One rotor of a folding drone hangs on this arm, which turns anticlockwise from open to folded, by 115° or 133°, on 10 mm journals between faces at z 22.35 and 28.85, and stops on a wall at either end, open with its heel and folded with its flank. Measured from the fold axis, it holds a catch slider 5.3 mm wide from 4 to 12 mm with a 3.4 mm spring from 8.5 to 15.9 mm (28 N), a lamp board at 19.2 mm, an 8.5 × 20 mm motor at 29.4 mm with its front face at z 33.2 and a cushion round it at z 19.8, a rubber ring of 1 mm cord, and at 38.3 mm a rotor shaft in two bushes, 4 mm (lower) and 3.5 mm (upper) outside, with flanges at z 19 and 33.2; gear centres may vary by 0.1 mm. A cover closes it below, a 24 mm gear cover sits on top, two guard prongs enter the outer end at z 25.1 to 27.7 and must latch there, and leads run to the fold; loads at the rotor are 0.7 N up, 8 N down and 10 N sideways, and 120,000 are needed a year.

Motor and shaft must keep their distance, so socket and bearing tower belong to one ABS moulding. The beam is a channel open downward, 13 mm wide and 6.4 mm deep. Its walls keep that depth to 24 mm from the fold, where bending is greatest, and only then slope up to make way for the cover.

The ring has a 10.15 mm bore. Its skirt is open on one side for the leads, which reach it by a groove beside the catch's housing; that and the heel make the arm handed.

The motor is pushed up from below. Six crush ribs grip it and three claws stop it at its front face. The bushes' seats step from 4 to 3.5 mm, so one mould pin forms both and keeps them in line. Crush ribs hold the bushes too; they are 0.08 mm tight on the diameter, so a seat that comes out wider than drawn by that much no longer grips. A window in the pod's roof catches the guard's latch.

CAD program (FreeCAD, mm):

```python
"""Mirrored arm. It folds anticlockwise."""

import FreeCAD as App
import Part
from FreeCAD import Vector
import math

ARM_L = 38.3
COVER_WALL = 1.1
THIN = 1.0
DRAFT = 1.0
PLAY = 0.2
SMALL_PILOT = 1.1
SMALL_CLEAR = 1.6
SMALL_BOSS = 3.3
GAP_Z0 = 22.2
GAP_Z1 = 29
HEEL_X = -4
RING_BORE = 10.15
WINDOW_ARC, TOE_X = (144, 305), 2.3  # where the arm's skirt is open for the leads, and the apex of the funnel that leads to it
NOTCH_X = 3.2
NOTCH_LEAD = 0.35
NOSE_W, NOSE_FLAT = 3.2, 0.9
NOSE_X = NOTCH_X + NOTCH_LEAD + NOSE_FLAT / 2
SLIDER_W = 5.3
SLIDER_X = 6.7
SLIDER_END = 12
SLIDER_PLAY = 0.1
SLIDER_DROP, SLIDER_LIFT = 0.3, 1.2  # the slider's travel each way; until the body's notched cam is in the ring, its shoulders keep it in the arm
SPRING_X = 8.5
SPRING_D = 3.4
SPRING_L = 7.4
HOUSING_X0, HOUSING_X1, HOUSING_Y = 9.2, SPRING_X + SPRING_L + THIN, 3.75
ARM_W, ARM_WALL, ARM_DRAFT, ARM_BEVEL, BEVEL_X = 13, 1.15, 1.5, 1.1, 3
ARM_Z0, ARM_SEAM, ARM_Z1 = GAP_Z0 + PLAY, 25, GAP_Z1 - PLAY
ARM_ROOF, ARM_FLOOR, ARM_INSIDE = ARM_Z1 - THIN, ARM_Z0 + THIN, ARM_W / 2 - ARM_WALL
SCARF_X = (24, 27.6)
POD_R = 12.3
CUP_Z = 11.3
CUP_SCREWS = [(ARM_L - 1.2, s * 5.3) for s in (-1, 1)]
CUP_SPLIT = CUP_Z + 2.5
DOME_SCREW_Y, DOME_SEAT, STUD_D = 9.4, 27.2, 1.2  # the gear cover is screwed on from inside the pod
DOME_SCREWS = [(ARM_L, s * DOME_SCREW_Y) for s in (-1, 1)]
DOME_R = 12
VENT_AT, VENT_D = (ARM_L - 4.3, 7.7), 3  # the downwash passes from the gear cover through these into the cup
LAMP_X = 19.2
LAMP_Z = 24.6
LAMP_T = 0.6
RAIL_X, RAIL_Y, GROOVE_TOP = 23.8, 4.4, 26.6  # rails carry the walls on into the motor's socket
LEAD_GRIP = 1.5
GRIP_X = 14
MODULE = 0.3
PINION_TEETH = 11
GEAR_TEETH = 48
BACKLASH = 0.05
CENTRES = MODULE * (PINION_TEETH + GEAR_TEETH) / 2 + BACKLASH
MOTOR_X = ARM_L - CENTRES
MOTOR_D = 8.5
MOTOR_FACE = 33.2
SOCKET_D, SOCKET_Z = 10.5, 23.9
CLAW_ANGLES, CLAW_W, CLAW_LIP = (75, 180, 285), 1.8, 0.8  # three claws centre the motor under its pinion, and it stops on their lips
RING_CORD = 1
TOWER_D, TOWER_Z0, TOWER_Z1 = 6.2, 19, MOTOR_FACE
BUSH_L = 3
BUSH_T = 0.6
LOWER_BUSH_D, UPPER_BUSH_D = 4, 3.5  # stepped, so that one pin forms both seats
PRESS = 0.08
PRONG_Y1 = 7.0
BARB_X = 11
BARB_W = 3.0


def rise(length, angle=DRAFT):
    return abs(length) * math.tan(math.radians(angle))


def polar(radius, angle):
    return radius * math.cos(math.radians(angle)), radius * math.sin(math.radians(angle))


def joined(body, shapes):
    return body.fuse(shapes).removeSplitter()


def prism(points, direction):
    """Extrudes the polygon through the points."""
    corners = [Vector(*p) for p in points]
    return Part.Face(Part.makePolygon(corners + corners[:1])).extrude(direction)


def rounds(points, z0, z1, d0, d1=None):
    """Bosses or holes along z at the points: d0 across at z0, d1 at z1."""
    d1 = d1 or d0
    if z1 < z0:
        z0, z1, d0, d1 = z1, z0, d1, d0
    if d0 == d1:
        return [Part.makeCylinder(d0 / 2, z1 - z0, Vector(x, y, z0)) for x, y in points]
    return [Part.makeCone(d0 / 2, d1 / 2, z1 - z0, Vector(x, y, z0)) for x, y in points]


def bosses(points, root, tip, d):
    """Drafted bosses that grow from z = root to z = tip, where they are d across."""
    return rounds(points, root, tip, d + 2 * rise(tip - root, 0.7), d)


def pilots(points, mouth, floor, d):
    """Cored holes for thread-forming screws, d across half-way down."""
    taper = rise(floor - mouth, 0.65)
    return rounds(points, mouth, floor, d + taper, d - taper)


def ribbed_seat(body, at, z0, z1, d):
    """A seat, drafted toward z0 below, for a bought part d across. Six straight ribs, tighter than the part by PRESS on the diameter, crush to grip it."""
    body = body.cut(rounds([at], z0, z1, d + 0.04 + 2 * rise(z1 - z0, 0.6), d + 0.04))
    spots = [polar((d - PRESS) / 2 + 0.3, 30 + 60 * i) for i in range(6)]
    return joined(body, rounds([(at[0] + x, at[1] + y) for x, y in spots], z0, z1, 0.6))


def rib(x0, x1, y0, y1, root, tip, draft=0.7):
    """A block that is x0..x1 by y0..y1 at z = tip and widens by its draft toward z = root."""
    x0, x1 = sorted((x0, x1))
    y0, y1 = sorted((y0, y1))
    ends = []
    for z, g in ((root, rise(tip - root, draft)), (tip, 0)):
        ends.append(Part.makePolygon([
            Vector(x0 - g, y0 - g, z),
            Vector(x1 + g, y0 - g, z),
            Vector(x1 + g, y1 + g, z),
            Vector(x0 - g, y1 + g, z),
            Vector(x0 - g, y0 - g, z),
        ]))
    return Part.makeLoft(ends, True, True)


def block(x0, x1, y0, y1, z0, z1):
    y0, y1 = sorted((y0, y1))
    return Part.makeBox(x1 - x0, y1 - y0, z1 - z0, Vector(x0, y0, z0))


def guard_mouth():
    return block(ARM_L + 4, ARM_L + POD_R + 2, -PRONG_Y1 - 0.15, PRONG_Y1 + 0.15, ARM_SEAM, ARM_ROOF)


def scarf(z0):
    """The room, from z0 up to the seam, in which the arm's walls take the place of the cover's."""
    start, end = SCARF_X
    points = [(-ARM_W, ARM_SEAM), (-ARM_W, z0), (start, z0), (start, ARM_FLOOR + PLAY), (end, ARM_SEAM)]
    return prism([(x, -ARM_W, z) for x, z in points], Vector(0, 2 * ARM_W, 0))


def funnel(z, apex, start, end, half, height):
    """A strip along the arm, from start to end, whose corners at the fold are cut off at 45 degrees toward the apex."""
    points = [(start, apex - start), (apex + half, -half), (end, -half), (end, half), (apex + half, half), (start, start - apex)]
    return prism([(x, y, z) for x, y in points], Vector(0, 0, height))


def beam_outline(z, inset=0):
    """Outline of the beam with its ring and heel."""
    half, heel, end = ARM_W / 2 - inset, HEEL_X + inset, ARM_L - inset
    points = [
        Vector(0, -half, z),
        Vector(end, -half, z),
        Vector(end, half, z),
        Vector(heel, half, z),
        Vector(heel, math.sqrt(half ** 2 - heel ** 2), z),
    ]
    edges = [Part.LineSegment(a, b).toShape() for a, b in zip(points, points[1:])]
    edges.append(Part.Arc(points[-1], Vector(-half, 0, z), points[0]).toShape())
    return Part.Wire(edges)


def beam():
    """The solid beam with its ring and heel."""
    half = ARM_W / 2
    lower, upper = [
        Part.makeLoft([beam_outline(ARM_SEAM), beam_outline(z, rise(z - ARM_SEAM))], True, True)
        for z in (ARM_Z0, ARM_Z1)
    ]
    body = joined(lower.common(scarf(ARM_Z0)), upper)
    bevels = []
    for s in (-1, 1):
        points = [(half - ARM_BEVEL, ARM_Z1), (half, ARM_Z1 - ARM_BEVEL), (half, ARM_Z1)]
        bevels.append(prism([(BEVEL_X, s * y, z) for y, z in points], Vector(ARM_L, 0, 0)))
    return body.cut(bevels)


def make_arm():
    """It folds clockwise."""
    pod, motor = [(ARM_L, 0)], [(MOTOR_X, 0)]
    arm = joined(beam(), rounds(pod, ARM_SEAM, ARM_Z1, 2 * POD_R, 2 * (POD_R - rise(ARM_Z1 - ARM_SEAM, ARM_DRAFT))))
    inset = rise(ARM_ROOF - ARM_SEAM, ARM_DRAFT)
    side, inner_r = ARM_INSIDE - inset, POD_R - ARM_WALL
    hollow = rib(HOUSING_X1 + inset, ARM_L, -side, side, ARM_SEAM, ARM_ROOF, ARM_DRAFT)
    arm = arm.cut(joined(hollow, rounds(pod, ARM_SEAM, ARM_ROOF, 2 * inner_r, 2 * (inner_r - inset))))
    arm = arm.cut(guard_mouth())
    # Below the seam the leads cross from the groove on the folding side to the body's post, which stands in the ring, and leave by the window in the skirt
    arm = arm.cut(funnel(ARM_Z0, TOE_X, TOE_X + 1, SCARF_X[1], ARM_INSIDE, ARM_SEAM - ARM_Z0))
    window = [(0, 0)] + [polar(ARM_W, a) for a in (WINDOW_ARC[0], sum(WINDOW_ARC) / 2, WINDOW_ARC[1])]
    arm = arm.cut(prism([(x, y, ARM_Z0) for x, y in window], Vector(0, 0, ARM_SEAM - ARM_Z0)))
    arm = arm.cut(rounds([(0, 0)], ARM_Z0, ARM_Z1, RING_BORE + 0.14, RING_BORE))
    arm = arm.cut(rounds([(0, 0)], ARM_Z1 - 0.25, ARM_Z1, RING_BORE - 0.1, RING_BORE + 0.5)).removeSplitter()
    # Housing of the detent's slider and spring, with a groove on each side and the lamp's rib behind it
    arm = joined(arm, block(HOUSING_X0, HOUSING_X1, -HOUSING_Y, HOUSING_Y, ARM_FLOOR, ARM_SEAM))
    for width, start, end in ((NOSE_W, NOSE_X, SLIDER_X), (SLIDER_W, SLIDER_X - SLIDER_DROP, SLIDER_END + SLIDER_LIFT), (SPRING_D, SLIDER_END, SPRING_X + SPRING_L)):
        arm = arm.cut(rib(start, end, -width / 2 - SLIDER_PLAY, width / 2 + SLIDER_PLAY, ARM_FLOOR, ARM_ROOF, 0.55))
    arm = joined(arm, rib(HOUSING_X1 - 0.5, LAMP_X + 1.5, -0.7, 0.7, ARM_ROOF, LAMP_Z + LAMP_T))
    for s in (-1, 1):
        arm = arm.cut(rib(HOUSING_X0, RAIL_X, s * HOUSING_Y, s * ARM_INSIDE, ARM_Z0, GROOVE_TOP, 0.6))
        arm = joined(arm, block(HOUSING_X1 - 0.5, RAIL_X, s * RAIL_Y, s * (ARM_INSIDE + 0.1), GROOVE_TOP, ARM_ROOF))  # backs the bevel
        arm = joined(arm, rib(RAIL_X, MOTOR_X - 0.5, s * RAIL_Y, s * (ARM_W / 2 - THIN - 0.12), ARM_ROOF, SOCKET_Z))
        arm = joined(arm, rib(RAIL_X, MOTOR_X + 2, s * (RAIL_Y + 0.2), s * (ARM_W / 2 - THIN), ARM_ROOF, ARM_SEAM))
        arm = joined(arm, rounds([(GRIP_X, s * (LEAD_GRIP + 0.8) / 2 - (HOUSING_Y + ARM_INSIDE) / 2)], ARM_FLOOR + PLAY, GROOVE_TOP, 0.8))
    # Motor socket and bearing tower; the web between them backs the motor's cushion
    arm = joined(arm, bosses(motor, ARM_ROOF, SOCKET_Z, SOCKET_D))
    claw = rib(MOTOR_D / 2 - CLAW_LIP, SOCKET_D / 2 - 0.05, -CLAW_W / 2, CLAW_W / 2, ARM_Z1, MOTOR_FACE + THIN)
    claw = claw.cut(rounds([(0, 0)], ARM_Z1, MOTOR_FACE, MOTOR_D - PRESS))
    arm = joined(arm, [claw.rotated(Vector(0, 0, 0), Vector(0, 0, 1), angle).translated(Vector(MOTOR_X, 0, 0)) for angle in CLAW_ANGLES])
    arm = joined(arm, bosses(pod, ARM_ROOF, TOWER_Z0, TOWER_D))
    arm = joined(arm, bosses(pod, ARM_Z1, TOWER_Z1, TOWER_D))
    arm = joined(arm, rib(MOTOR_X + MOTOR_D / 2 + 0.8 * RING_CORD, ARM_L - 2, -1.5, 1.5, ARM_ROOF, TOWER_Z0))
    arm = joined(arm, bosses(CUP_SCREWS, ARM_ROOF, CUP_SPLIT, SMALL_BOSS))
    arm = joined(arm, rib(ARM_L - 1.9, ARM_L + 0.1, -4.6, 4.6, ARM_ROOF, TOWER_Z0))
    arm = arm.cut(pilots(CUP_SCREWS, CUP_SPLIT, CUP_SPLIT + 6, SMALL_PILOT))
    arm = ribbed_seat(arm, motor[0], SOCKET_Z, ARM_Z1, MOTOR_D)
    arm = arm.cut(rounds(motor, SOCKET_Z, SOCKET_Z + 0.3, MOTOR_D + 0.35, MOTOR_D - 2 * PRESS))
    seat = BUSH_L - BUSH_T + 0.3
    arm = arm.cut(rounds(pod, TOWER_Z0 + seat, TOWER_Z1 - seat, LOWER_BUSH_D - 0.15, UPPER_BUSH_D + 0.15))
    for z, way, d in ((TOWER_Z0, 1, LOWER_BUSH_D), (TOWER_Z1, -1, UPPER_BUSH_D)):
        z0, z1 = sorted((z, z + way * seat))
        arm = ribbed_seat(arm, pod[0], z0, z1, d)
        arm = arm.cut(rounds(pod, z, z + way * 0.3, d + 0.35, d - 2 * PRESS))
    # Seats of the gear cover's screws, studs that centre it, vents, and the window that the guard's barb catches in
    for s in (-1, 1):
        arm = joined(arm, block(ARM_L - 1.8, ARM_L + 1.8, s * (DOME_SCREW_Y - 1.8), s * (POD_R - 0.7), DOME_SEAT, ARM_ROOF))
        arm = arm.cut(rounds([(VENT_AT[0], s * VENT_AT[1])], ARM_ROOF, ARM_Z1, VENT_D))
    arm = arm.cut(rounds(DOME_SCREWS, DOME_SEAT, ARM_Z1, SMALL_CLEAR))
    studs = [polar(DOME_R - COVER_WALL - STUD_D / 2 - 0.1, 45 + 90 * i) for i in range(4)]
    arm = joined(arm, rounds([(ARM_L + x, y) for x, y in studs], ARM_Z1, ARM_Z1 + 1, STUD_D, STUD_D - 0.3))
    arm = arm.cut(block(ARM_L + BARB_X - 2.6, ARM_L + BARB_X + 0.1, -BARB_W / 2 - 0.2, BARB_W / 2 + 0.2, ARM_ROOF, ARM_Z1))
    return arm.removeSplitter()


result = make_arm().mirror(Vector(0, 0, 0), Vector(0, 1, 0))
Part.show(result)
```
